- Last gear of a small gearbox, and the shaft end that drives a hobby wheel.
- Positions run along the axle from the gearbox's middle plane.
- Wheel socket: fits a 5.4 mm shaft with 3.7 mm across the flats, ending at 18.5. The socket starts at 12. A 1.7 mm tapping screw enters the shaft's end by 4.6 mm.
- Case bearing: 5.6 mm bore from 7.3 to 9.3.
- A 2 mm steel spindle enters from behind and must stop at 12.
- Driving pinion: acetal, 15 teeth, module 0.5, 20°, shift +0.2, 11.25 mm away, from 4.5 to 7.1. Its larger wheel lies just below 4.5.
- A free gear's 3.8 mm hub bears on this part's back, at 5.
- Loads: 0.08 N m stalled; 3.3 N of wheel load at 26.7; sideways shoves of 5.3 N at the tyre's 33.5 mm radius.
- 4,000 a year, indoors, greased.

Gear and wheel stub are one PA6 moulding, so the torque crosses no joint before the wheel's flats. Nylon also suits the acetal pinion.

The gear has 30 teeth with shift -0.2 and is 2.2 mm wide, from 5 to 7.2. That leaves 0.5 mm to the pinion's larger wheel. At a stall the teeth carry 0.08 / 0.0075 = 10.7 N.

The stub tapers slightly for draft, and its flats start at 10.5, outside the bearing. Wheel load and shove bend it there with 3.3 × 16.2 + 5.3 × 33.5 = 231 N mm. Over about 10 mm³ across the flats that is 23 MPa, which nylon stands.

The spindle's bore is 1.94 mm for a press fit and ends at 12. From the other end a 1.4 mm core, 5.3 mm deep, takes the wheel's screw. Between them stays a 1.2 mm floor, on which the spindle stops. The gate lies in a dimple in the gear's back, clear of the neighbour's hub.

The model, in CadQuery:

```python
"""Output gear."""

from math import acos, cos, degrees, pi, radians, sin, tan
import cadquery as cq

LEAD_IN = 0.3
MODULE, PRESSURE_ANGLE, BACKLASH = 0.5, 20, 0.1
ADDENDUM, DEDENDUM, ROOT_ROUND = 1.1, 1.2, 0.2  # modules: long teeth stay in mesh over the play of their bores
OUTPUT_WHEEL = (30, -0.2)
SPINDLE_L = 24
SPINDLE_END = SPINDLE_L / 2
PRESS_BORE = 1.94
OUTPUT_Z, OUTPUT_W = 5, 2.2
END_PLAY = 0.1
GATE_SEAT_D, GATE_DIMPLE_H = 1.8, 0.7
OUTPUT_GATE = (0, 3.2)
STUB_D, STUB_FLATS, STUB_END, FLAT_START = 5.4, 3.7, 18.5, 10.5
STUB_CORE_D = 1.4
STUB_CORE_L = 5.3
PIN_SLOPE = tan(radians(0.6))  # draft of the stub
JOURNAL_Z = OUTPUT_Z + OUTPUT_W + END_PLAY


def polar(radius, angle):
    return radius * cos(radians(angle)), radius * sin(radians(angle))


def half_tooth(teeth, shift, radius):
    """Half the angle that an involute tooth takes up at a radius, in degrees, without backlash."""
    alpha = radians(PRESSURE_ANGLE)
    base = MODULE * teeth / 2 * cos(alpha)
    there = acos(base / max(radius, base))
    return degrees((pi / 2 + 2 * shift * tan(alpha)) / teeth + tan(alpha) - alpha - tan(there) + there)


def spur(plane, teeth, shift, phase=0):
    """Outline of an involute gear with a tooth at the phase angle; shifted pinions have their tips shortened."""
    pitch = MODULE * teeth / 2
    root, tip = pitch + MODULE * (shift - DEDENDUM), pitch + MODULE * (ADDENDUM + min(shift, shift / 2))
    start = max(root, pitch * cos(radians(PRESSURE_ANGLE)))
    flank = [(r, half_tooth(teeth, shift, r) - degrees(BACKLASH / 4 / pitch)) for r in (start, (2 * start + tip) / 3, tip)]
    foot, middle, top = [half for r, half in flank]
    mid = flank[1][0]
    outline = plane.moveTo(*polar(root, phase - foot))
    for k in range(teeth):
        at = phase + 360 * k / teeth
        if start > root:
            outline = outline.lineTo(*polar(start, at - foot))
        outline = (
            outline.threePointArc(polar(mid, at - middle), polar(tip, at - top))
            .lineTo(*polar(tip, at + top))
            .threePointArc(polar(mid, at + middle), polar(start, at + foot))
        )
        if start > root:
            outline = outline.lineTo(*polar(root, at + foot))
        outline = outline.threePointArc(
            polar(root - MODULE * ROOT_ROUND, at + 180 / teeth), polar(root, at + 360 / teeth - foot)
        )
    return outline.close()


def on_axle(plane, gear):
    """Outline of a gear on the axle line, with a gap toward the driving pinion, which lies toward -x."""
    return spur(plane, *gear, 180 + 180 / gear[0])


def stub(less=0):
    """One end of the output shaft, along +z, so much under size: a journal, then two flats, all with draft."""
    at = lambda across, z: ((across - less) / 2 - (z - FLAT_START) * PIN_SLOPE, z)
    start, tip = JOURNAL_Z - END_PLAY, STUB_END - LEAD_IN
    end = (
        cq.Workplane("XZ")
        .polyline([(0, start), at(STUB_D, start), at(STUB_D, tip), at(STUB_D - 2 * LEAD_IN, STUB_END), (0, STUB_END)])
        .close()
        .revolve(360, (0, 0), (0, 1))
    )
    flat = (
        cq.Workplane("YZ")
        .polyline([at(STUB_FLATS, FLAT_START), (STUB_D, FLAT_START), (STUB_D, STUB_END + 1), at(STUB_FLATS, STUB_END + 1)])
        .close()
        .extrude(STUB_D, both=True)
    )
    return end.cut(flat).cut(flat.mirror("XZ"))


gate = cq.Workplane("XY", origin=(*OUTPUT_GATE, OUTPUT_Z)).circle(GATE_SEAT_D / 2).extrude(GATE_DIMPLE_H)
bore = cq.Workplane("XY").circle(PRESS_BORE / 2).extrude(SPINDLE_END)
core = cq.Workplane("XY", origin=(0, 0, STUB_END)).circle(STUB_CORE_D / 2).extrude(-STUB_CORE_L)

result = (
    on_axle(cq.Workplane("XY", origin=(0, 0, OUTPUT_Z)), OUTPUT_WHEEL)
    .extrude(OUTPUT_W)
    .union(stub())
    .cut(gate)
    .cut(bore)
    .cut(core)
)
```
